A drone's camera hangs between two upright side plates that stand on the lower deck. This part fills the space between their upper shoulders and the deck above, and keeps them pressed down so that they can't rattle.
- Side plates: 2.5 mm thick, centres 10.75 mm to each side of the middle.
- A tab 8 mm long rises from each plate, centred fore and aft on this part, and continues into the deck above.
- Shoulders reach about 10 mm ahead of and behind the tab's centre.
- The space is 2.5 mm high, but varies from 2.25 to 2.7 mm with the parts around it.
- It must stay in place without fixings, and be fitted by hand.
- Sun, rain and frost; 2,000 a year.

The height varies by almost half a millimetre, so the part has to be soft. A 3 mm pad is squeezed by 0.5 mm at the nominal gap, and by 10 to 25% over the whole range, so it always presses and is never crushed flat.

EPDM stands up to sun, rain and frost, and 40 Shore A keeps the force low enough to close the deck by hand. The pad is flat, so a steel-rule die cuts slots and outline from strip in one stroke.

One pad serves both plates. The two tabs pass through slots of 3 x 8.2 mm, which hold it in place without glue. At 31 x 20 mm it covers the shoulders almost to their ends and leaves 3.25 mm of rubber outside each slot, so it doesn't tear when pushed over the tabs. Rounded corners in the slots help there too.

CAD program (CadQuery, mm):

```python
"""Camera pad. The top tabs of the camera plates pass through it and keep it in place."""

import cadquery as cq

PLATE_T = 2.5
CAMERA_PLATE_T = PLATE_T
WINDOW_R = 1.2
CAMERA_W = 19  # micro FPV camera, 19 wide with M2 holes
TOP_TAB = (-1, 8)
TAB_PLAY = 0.1
PAD = (31, 20)
PAD_T = 3
PAD_SLOT, PAD_R = (3, TOP_TAB[1] + 2 * TAB_PLAY), 0.5


def pair(x, y):
    return [(x, y), (-x, y)]


CAMERA_PLATE_X = (CAMERA_W + CAMERA_PLATE_T) / 2

slots = (
    cq.Workplane("XY")
    .pushPoints(pair(CAMERA_PLATE_X, 0))
    .rect(*PAD_SLOT)
    .extrude(PAD_T)
    .edges("|Z")
    .fillet(PAD_R)
)

pad = (
    cq.Workplane("XY")
    .rect(*PAD)
    .extrude(PAD_T)
    .edges("|Z")
    .fillet(WINDOW_R)
    .cut(slots)
)

result = pad
```
